Three syringes lie side by side on a toy's deck as hand controls, and this part holds their barrels 22 mm ahead of the flanges. The barrels are 14 mm across, 31.5 mm apart, with their axes 10 mm above the deck. A cover plate lies 20 mm above the deck; both are 2.5 mm thick and can be slotted in line with each syringe. Two ribs, 2.5 mm thick and 4.5 mm high at this point, run along the deck through the part's plane, 18.5 mm either side of the middle syringe. The thumb's push along the barrels, up to 20 N, is taken by their flanges elsewhere. The syringes are slid in from behind before the part is lowered on to the deck, without glue. Yearly need: 20,000.

One plate across all three barrels keeps their spacing by itself, so I cut it by laser from 2.5 mm plywood, 84 mm wide and 20 mm high between deck and cover.

The seats are 14.3 mm holes. With 0.3 mm of play the barrels slide in by hand but hardly wag. That leaves 2.85 mm of wood above and below each barrel, which is thin. I therefore put a 9 mm tab directly over and under every seat, where the deck and the cover back up the narrow place. Six tabs also stop the plate from leaning. They have a 0.4 mm lead-in, as all three lower ones must enter together.

Two notches in the lower edge, 2.8 mm wide and 4.5 mm high, let it drop over the ribs.

CAD program (FreeCAD, mm):

```python
"""Clamp upright, drawn lying flat: x runs across the deck and y up, from the middle syringe's axis, 10 mm above the deck."""

import FreeCAD as App
import Part
from FreeCAD import Vector

T = 2.5  # modelling plywood
PLAY = 0.3  # of a barrel in its seat, and of a rib in its notch
TAB = 6
LONG_TAB = 9
LEAD_IN = 0.4
CLAMP_POST_L = 20
BARREL_D = 14
CONTROL_PITCH = 31.5
CONTROL_Y = (CONTROL_PITCH, -CONTROL_PITCH, 0)  # the two outer syringes, then the middle one
UPRIGHT_W = 84
SEAT_D = BARREL_D + PLAY
RIB_Y = 18.5
RIB_FOOT_H = 4.5


def aimed(at, angle):
    return App.Placement(Vector(*at), App.Rotation(Vector(0, 0, 1), angle))


def holes(places, d):
    return [Part.makeCylinder(d / 2, T, Vector(x, y, 0)) for x, y in places]


def tabs(places, length, heading, reach=T):
    """Tabs with a lead-in, which stand on an edge at these places and point along the heading."""
    half = length / 2
    points = [(0, -half), (reach - LEAD_IN, -half), (reach, LEAD_IN - half), (reach, half - LEAD_IN), (reach - LEAD_IN, half), (0, half), (0, -half)]
    profile = Part.Face(Part.makePolygon([Vector(x, y, 0) for x, y in points]))
    tab = profile.extrude(Vector(0, 0, T))
    return [tab.transformed(aimed(at, heading).toMatrix()) for at in places]


def side_tabs(places, gap, length=TAB):
    """Tabs at these x on both edges of a plate that spans a gap along y."""
    solids = []
    for side in (-1, 1):
        solids += tabs([(x, side * gap / 2, 0) for x in places], length, side * 90)
    return solids


upright = Part.makeBox(UPRIGHT_W, CLAMP_POST_L, T, Vector(-UPRIGHT_W / 2, -CLAMP_POST_L / 2, 0))
upright = upright.multiFuse(side_tabs(CONTROL_Y, CLAMP_POST_L, LONG_TAB))
upright = upright.cut(holes([(y, 0) for y in CONTROL_Y], SEAT_D))
notch_w = T + PLAY
for x in (-RIB_Y, RIB_Y):
    corner = Vector(x - notch_w / 2, -CLAMP_POST_L / 2 - RIB_FOOT_H, 0)
    upright = upright.cut(Part.makeBox(notch_w, 2 * RIB_FOOT_H, T, corner))  # bridges the ribs' feet

result = upright.removeSplitter()
Part.show(result)
```
